This hollow corner joins a robot's elbow joint to its forearm at 90°. Datum: where the two axes cross.

Along +x the elbow's spigot ends at x = 63.7. Along +z the forearm's spigot ends at z = 60. Both are 106.94 mm across, with ten radial M4 threads 5.25 mm beyond that end, the first 18° from a 3 mm key pin. The pins point toward −z and −x and reach radius 56.5. The screws are countersunk.

Round each coupling goes a rubber band that needs a 114 mm cylinder with a shoulder 1 mm high. On the elbow side a foam ring bears on this part's end, 10.5 mm beyond the spigot's.

Four leads pass through. A collision brings 367 N m about x. Coolant mist outside. 5,000 a year.

The inside turns a corner, and a steel core could not be drawn out of it. So the bend is cast in a permanent die round a sand core, in A356, which fills well.

The body is a 116 mm tube on a 60 mm bend radius, with a 3.7 mm straight piece toward the elbow to make up the length. The bore is 104.6 mm, which leaves a ledge for each spigot's end and a wall of 5.7 mm. Strength is no issue: 367,000 / 51,900 = 7 MPa, and about twice that on average between a collar's holes.

Each port ends in a collar 3.5 mm thick and 10.5 long, deep enough for the countersunk heads. Each elbow screw carries 367 / (10 × 0.0535) = 690 N; at the forearm, bending doubles it. Notches 3.1 mm wide take the key pins. The ports are milled after casting, so sand and draft don't touch the fits, and the outside is powder coated.

The model, in build123d:

```python
"""Elbow bend."""

from dataclasses import dataclass
from build123d import *

UPPER_ARM_SIDE = 176
FOREARM_SIDE = 39.3
SLIP = 0.06
LEAD = 0.5  # lead-in chamfer
CLEAR = {2: 2.2, 3: 3.4, 4: 4.5, 5: 5.5, 6: 6.6, 8: 8.5, 10: 11}
SUNK_HEAD, SUNK_UNDER = 2.24, 0.1  # ISO 10642: head over thread; how far it lies under the collar's crest
PORT_LEDGE = 1.2
POST_WIDTH = 6.4
PORT_STEP = 1
COLLAR_STEP = 2
SEAM = 1.5
KEY_D = 3
KEY_NOTCH = 3.1
FLANGE_PILOT = 4
WINDING_START = 4
PIN_HEAD = 3
PRESSURE_PLATE = 1
WAVE = 0.5
SHIM = 1
LINING = 1
CODE_RING = 2.5
READ_GAP = 0.5
READ_HEAD = 3
PLATE = 4
BOARD_POST = 12
BOARD = 1.6


@dataclass(frozen=True)
class Module:
    size: str
    radius: float  # of the barrel
    end: float  # crossing of the axes to the barrel's output end
    port: float  # and to the port's shoulder
    rim: float  # and to the middle of the sloping rim
    top: float  # and to the cap's top
    blend: float  # between barrel and port
    bevel: tuple  # of the cap: across, high
    panel: tuple  # raised on the cap's tall side, if it has one: wide, its top over the crossing of the axes
    band: float
    posts: tuple  # angles of the cap screws
    dowels: tuple  # angles of the two posts that locate the encoder plate
    cap_post: float  # standoff from the board to the cap
    collar: float  # wall of the coupling's collar
    coupling: tuple  # radial screws: count, thread, length
    gear: tuple  # frame size, outside, bolt circle, ring height, output's stand-out
    gear_rating: tuple  # of the high-torque series: N m on average, at repeated peaks and in a collision; grams
    gear_screw: tuple  # thread, length, angle of the first of twelve
    output: tuple  # diameter, bolt circle, screws, their length
    bearing: tuple  # of the input shaft: bore, outside, width
    shaft_bore: float
    motor: tuple  # outside, stack, over the windings, stator bore, rotor bore
    poles: tuple  # slots, magnets
    motor_grams: tuple  # stack with the copper in its slots, end windings, rotor
    brake: float  # angle of the brake's pin and solenoid
    wheel: tuple  # brake wheel: bore, thickness, arms, outside of its ring and linings, radius at an arm's root, outside of the shim
    washer: tuple  # wave washer: outside, strip, waves, newtons, squeeze
    clip: tuple  # DIN 471: thickness, groove diameter, groove width, shaft beyond it, back, lug
    code: tuple  # encoder rings: outside, bore on the hub
    lock: float  # angle midway between the output ring's set screws: a driver comes over the rim's low side, or at 0 through the port
    sink: tuple  # radius and angle of the heat block under the bridge; the wrists' bridges lose 0.5 W and have none
    window: tuple  # from the port into the barrel: y, height over the gear's seat, diameter
    ways: tuple  # angles of the bus, motor and encoder leads, and of the tube's leads; the turn of the solenoid's lead
    wires: tuple  # diameter of a bus wire, and of a motor wire
    motor_plug: str
    drive: tuple  # the motor's rated N m, amps and rpm; the joint's degrees a second

    port_r = property(lambda j: j.radius - PORT_STEP)
    collar_r = property(lambda j: j.radius - COLLAR_STEP)
    socket_r = property(lambda j: j.collar_r - j.collar)
    spigot_r = property(lambda j: j.socket_r - SLIP / 2)
    collar_length = property(lambda j: j.band - SEAM)
    screw_line = property(lambda j: j.collar_length / 2)
    screw_angles = property(lambda j: spaced(j.coupling[0], 180 / j.coupling[0]))
    gear_length = property(lambda j: j.gear[3] + j.gear[4])
    gear_room_r = property(lambda j: j.gear[1] / 2 + 0.3)
    gear_angles = property(lambda j: spaced(12, j.gear_screw[2]))
    gear_thread = property(lambda j: j.gear_screw[1] - j.gear[3] + 1.5)
    post_r = property(lambda j: j.gear[2] / 2)
    pin_r = property(lambda j: j.motor[0] / 2 + 6)
    way_r = property(lambda j: j.post_r + 1)
    plate_r = property(lambda j: j.post_r + POST_WIDTH / 2)
    faced_r = property(lambda j: j.plate_r + 0.5)
    recess_r = property(lambda j: j.collar_r + 0.2)
    drive_pin_angles = property(lambda j: spaced(j.output[2], 180 / j.output[2])[:4:3])
    lower_bearing = property(lambda j: FLANGE_PILOT + LEAD - j.gear_length)
    board_r = property(lambda j: j.post_r + 4)
    read_r = property(lambda j: j.code[0] / 2 + 3.5)
    seat = property(lambda j: j.gear_length - j.end)
    # heights over the gear's seat
    stack_start = property(lambda j: WINDING_START + (j.motor[2] - j.motor[1]) / 2)
    stack_end = property(lambda j: j.stack_start + j.motor[1])
    sleeve_top = property(lambda j: WINDING_START + j.motor[2] - 1.5)
    wheel_level = property(lambda j: j.sleeve_top + PIN_HEAD + 1)
    pressure_level = property(lambda j: j.wheel_level - LINING - PRESSURE_PLATE)
    clutch_level = property(lambda j: j.pressure_level - WAVE - j.washer[1] - SHIM)
    flat_level = property(lambda j: j.pressure_level - WAVE)
    clip_level = property(lambda j: j.wheel_level + j.wheel[1] + LINING + PRESSURE_PLATE)
    code_level = property(lambda j: j.clip_level + j.clip[0] + j.clip[3])
    plate_level = property(lambda j: j.code_level + CODE_RING + READ_GAP + READ_HEAD)
    absolute_level = property(lambda j: j.plate_level + PLATE + READ_HEAD + READ_GAP)
    board_level = property(lambda j: j.plate_level + PLATE + BOARD_POST)
    cap_seat = property(lambda j: j.seat + j.board_level + BOARD + j.cap_post)  # over the crossing of the axes


MEDIUM = Module("Medium", radius=59, end=61, port=61, rim=40, top=67, blend=11, bevel=(13, 11), panel=(), band=12, posts=(45, 135, 225, 315),
                dowels=(105, 255), cap_post=8, collar=3.5, coupling=(10, 4, 10), gear=(25, 110, 102, 28, 7), gear_rating=(140, 204, 369, 1600), gear_screw=(4, 35, 15),
                output=(85, 75, 12, 12), bearing=(25, 37, 7), shaft_bore=19, motor=(80, 26, 36, 60, 48), poles=(18, 20), motor_grams=(370, 80, 200),
                brake=180, wheel=(30, 2, 4, 40, 12, 42), washer=(40, 0.5, 3, 152, 1.2), clip=(1.5, 28.6, 1.6, 2.5, 3.5, 5), code=(54, 28), lock=130, sink=(37, 225),
                window=(0, 29, 22), ways=(0, 270, 90, 125, -90), wires=(2, 2.6), motor_plug="Motor plug", drive=(2.4, 19, 3200, 180))
BEND_R = 60
BEND_PORT = UPPER_ARM_SIDE - FOREARM_SIDE - MEDIUM.end - MEDIUM.band
UP, DOWN = (Align.CENTER, Align.CENTER, Align.MIN), (Align.CENTER, Align.CENTER, Align.MAX)
CUT = Mode.SUBTRACT


def spaced(count, first=0):
    return [first + 360 * k / count for k in range(count)]


def around(radius, angles, z=0):
    return [Rot(0, 0, a) * Pos(radius, 0, z) for a in angles]


def radial(radius, angles, z):
    """Places on a cylinder, their z pointing outward."""
    return [place * Rot(0, 90, 0) for place in around(radius, angles, z)]


def outline(points, plane=Plane.XZ):
    """A closed sketch through points; a third number rounds that corner."""
    with BuildSketch(plane) as sketch:
        corners = [p[:2] for p in points]
        area = sum(a[0] * b[1] - b[0] * a[1] for a, b in zip(corners, corners[1:] + corners[:1]))
        Polygon(*corners[::1 if area > 0 else -1], align=None)
        for p in points:
            if len(p) > 2:
                fillet(sketch.vertices().sort_by_distance((p[0], p[1], 0))[0], p[2])
    return sketch.sketch


def turned(profile):
    with BuildPart() as piece:
        revolve(outline(profile), Axis.Z)
    return piece.part


def drill(places, d, depth):
    with Locations(*places):
        Cylinder(d / 2, depth, align=DOWN, mode=CUT)


def port_collar(j):
    length = j.collar_length
    return turned([(j.socket_r, 0), (j.collar_r, 0), (j.collar_r, length), (j.socket_r + LEAD, length), (j.socket_r, length - LEAD)])


def coupling_socket(j, at):
    """The countersunk holes and key notch of a collar whose shoulder lies on at, facing along its z."""
    d, length = j.coupling[1], j.collar_length
    holes = [at * place for place in radial(j.collar_r + SUNK_UNDER, j.screw_angles, j.screw_line)]
    drill(holes, CLEAR[d], j.collar + 0.5)
    with Locations(*holes):
        Cone(d / 2, SUNK_HEAD * d / 2 + 2 * SUNK_UNDER, (SUNK_HEAD - 1) * d / 2 + 2 * SUNK_UNDER, align=DOWN, mode=CUT)
    with Locations(at * Pos(j.socket_r, 0, j.screw_line - KEY_D / 2 - LEAD)):
        Box(2 * j.collar + 1, KEY_NOTCH, length, align=UP, mode=CUT)


BEND_PORTS = (Pos(BEND_PORT, 0, 0) * Rot(0, 90, 0), Pos(0, 0, BEND_R) * Rot(0, 0, 180))  # toward the elbow, toward the forearm


def bend_body(r):
    with BuildPart() as body:
        with BuildSketch(Plane.XY.offset(BEND_R)):
            Circle(r)
        revolve(axis=Axis((BEND_R, 0, BEND_R), (0, -1, 0)), revolution_arc=90)
        with Locations(BEND_PORTS[0] * Rot(0, 0, 180)):
            Cylinder(r, BEND_PORT - BEND_R, align=DOWN)
    return body.part


with BuildPart() as bend:
    add(bend_body(MEDIUM.port_r))
    add(bend_body(MEDIUM.socket_r - PORT_LEDGE), mode=CUT)
    for port in BEND_PORTS:
        add(port * port_collar(MEDIUM))
        coupling_socket(MEDIUM, port)

result = bend.part
```
